A motor's rear housing has a lengthwise slot for its leads, which needs a cover, 40,000 a year. Measure back from the stator's rear face. The slot narrows from 11.3 to 10.6 mm over its 36 mm. The wall is 21 mm in outside radius and 19 mm inside, where it leans inward by 1.2 degrees. A terminal block of 18.7 mm radius fills the first 6.8 mm, and three solder pins, 3.9 mm apart, reach back to 10.8 mm. From them three 1.7 mm leads run back side by side, 2.4 mm apart, and must come in with the cover. A rubber grommet starts at 25.6 mm; its top, at 19.4 mm radius, has to be squeezed by about 0.5 mm, and it must not creep forward when the cable is pushed. The housing's floor is at 32.6 mm; on both sides of the slot a ledge of 16.6 mm radius stands 3 mm forward from it. The cover slides in endways with the stator. No separate fasteners; any tool may have one slide.

The cover is trapped by the wall itself. Two brims at its tail, 14.4 mm across, lie under the wall on both sides of the slot, and its front rests on the terminal block. They run 3 mm past the roof, over the ledges, which keep the tail from tipping inward and so the front from lifting out. The brims begin 16 mm along, 5.3 mm behind the solder pins, so the outer leads have room to step into the channel.

The roof is 1.4 mm thick over its channel and 29 mm long, and narrows like the slot. Its underside squeezes the grommet. A square rear edge would meet the grommet about 0.5 mm below its top and catch the rubber on the way in, so that edge has a chamfer underneath, 0.7 mm high and 1 mm long. The chamfer starts 0.2 mm above the rubber, and the full underside still presses on the grommet's first 2.5 mm.

A comb hangs from the roof just in front of the grommet. Its three grooves are 1.5 mm wide and grip the 1.7 mm leads, so they travel with the cover. Its rear face stops the grommet.

PA6 is tough enough for leads to be pushed into the comb. Channel and grooves all open inward, so the mould pulls square to the roof and needs no slide.

The part in FreeCAD (millimetres):

```python
"""Slot insert. A roof over the leads, tapered like the slot. Its front rests on the terminal block and its brims lie under the housing's wall; x points outward.

z runs back along the motor's axis from the insert's front end, which lies 0.1 mm behind the stator's rear face.
The insert is drawn upright. In place it leans inward by 1.2 degrees, like the wall, turned about its front end at 18.9 mm radius;
this brings the roof's underside down by 0.5 to 0.6 mm at the grommet.
"""

import FreeCAD as App
import Part
from FreeCAD import Vector
from math import radians, tan

FLANGE_T = 3
TUBE_L = 42
BLOCK_L = 20
BLOCK_X = FLANGE_T
TUBE_X = BLOCK_X + BLOCK_L
END_PLAY = 0.1
MOTOR_D, ADAPTER_T = 42, 2.2
SKIN_DRAFT = 0.55
SHEET_T, SHEETS = 0.5, 54  # stacked to height, varnish included: the press adds or drops sheets to hold 0.3 either way
END_SHEETS = 2
STACK_L = (SHEETS + 2 * END_SHEETS) * SHEET_T
FRONT_BELL_L = 18.7
REGISTER_L = 0.9
REAR_DRAFT = 1.2
FRONT_BELL_X = TUBE_X + TUBE_L + ADAPTER_T
STACK_X = FRONT_BELL_X + FRONT_BELL_L - REGISTER_L
STACK_END_X = STACK_X + STACK_L
REAR_BELL_X = STACK_END_X - REGISTER_L
INSERT_R, INSERT_W, INSERT_L = 20.9, 11.1, 29
INSERT_T, BRIM_R, BRIM_W, BRIM_FROM, BRIM_L, CHANNEL_W = 1.4, 18.9, 14.4, 16, 32, 8.2
COMB_R, COMB_T, COMB_W = 15.4, 1.4, 10.2  # carries the phase leads and stops the grommet
ROOF_RAMP_H, ROOF_RAMP_L = 0.7, 1  # chamfer under the roof's rear edge, which slides over the grommet
GROMMET_Z = 26.5
PHASE_ROW = 17.8
PHASE_PITCH = 2.4
LEAD_GRIP = 0.2
PHASE_WIRE_D = 1.7

Z_AXIS = Vector(0, 0, 1)


def slope(angle):
    return tan(radians(angle))


def half_cylinder(radius, low, high):
    """The half of an upright cylinder that faces +x."""
    half = Part.makeCylinder(radius, high - low, Vector(0, 0, low), Z_AXIS, 180)
    return half.rotated(Vector(0, 0, 0), Z_AXIS, -90)


def half_cone(low_radius, high_radius, low, high):
    """The half of an upright cone that faces +x."""
    half = Part.makeCone(low_radius, high_radius, high - low, Vector(0, 0, low), Z_AXIS, 180)
    return half.rotated(Vector(0, 0, 0), Z_AXIS, -90)


def centred_box(x, width, low, high):
    """A box from x outward, centred on y."""
    return Part.makeBox(MOTOR_D, width, high - low, Vector(x, -width / 2, low))


INSERT_X = STACK_END_X + END_PLAY
COMB_Z = REAR_BELL_X + GROMMET_Z - INSERT_X - END_PLAY - COMB_T


def lead_grooves(row):
    """Three grooves for the phase leads, open inward."""
    width, length = PHASE_WIRE_D - LEAD_GRIP, 2 * PHASE_PITCH
    grooves = []
    for y in (-PHASE_PITCH, 0, PHASE_PITCH):
        straight = Part.makeBox(length, width, COMB_T, Vector(row - length, y - width / 2, COMB_Z))
        end = half_cylinder(width / 2, COMB_Z, COMB_Z + COMB_T).translated(Vector(row, y, 0))
        grooves.append(straight.fuse(end))
    return grooves


lean, roof_r = INSERT_L * slope(SKIN_DRAFT), INSERT_R - INSERT_T
ramp_r = roof_r + ROOF_RAMP_H

# The room under the roof, with the chamfer at its rear edge
channel = half_cylinder(roof_r, 0, INSERT_L - ROOF_RAMP_L).multiFuse([
    half_cone(roof_r, ramp_r, INSERT_L - ROOF_RAMP_L, INSERT_L),
    half_cylinder(ramp_r, INSERT_L, BRIM_L),
])
channel = channel.common(centred_box(0, CHANNEL_W, 0, BRIM_L))

outline = Part.makePolygon([
    Vector(0, -INSERT_W / 2, 0),
    Vector(0, INSERT_W / 2, 0),
    Vector(0, INSERT_W / 2 - lean, INSERT_L),
    Vector(0, lean - INSERT_W / 2, INSERT_L),
    Vector(0, -INSERT_W / 2, 0),
])
roof = Part.Face(outline).extrude(Vector(MOTOR_D, 0, 0))
roof = roof.common(half_cylinder(INSERT_R, 0, INSERT_L)).cut(half_cylinder(BRIM_R, 0, INSERT_L))

brims = half_cylinder(BRIM_R, BRIM_FROM, BRIM_L).cut(half_cylinder(BRIM_R - INSERT_T, BRIM_FROM, BRIM_L))
brims = brims.common(centred_box(0, BRIM_W, BRIM_FROM, BRIM_L))
cover = roof.fuse(brims).cut(channel)

# The comb, with its grooves open inward
comb = half_cylinder(roof_r + END_PLAY, COMB_Z, COMB_Z + COMB_T)
comb = comb.common(centred_box(COMB_R, COMB_W, COMB_Z, COMB_Z + COMB_T))
for groove in lead_grooves(PHASE_ROW + COMB_Z * slope(REAR_DRAFT)):
    comb = comb.cut(groove)

result = cover.fuse(comb).removeSplitter()
Part.show(result)
```
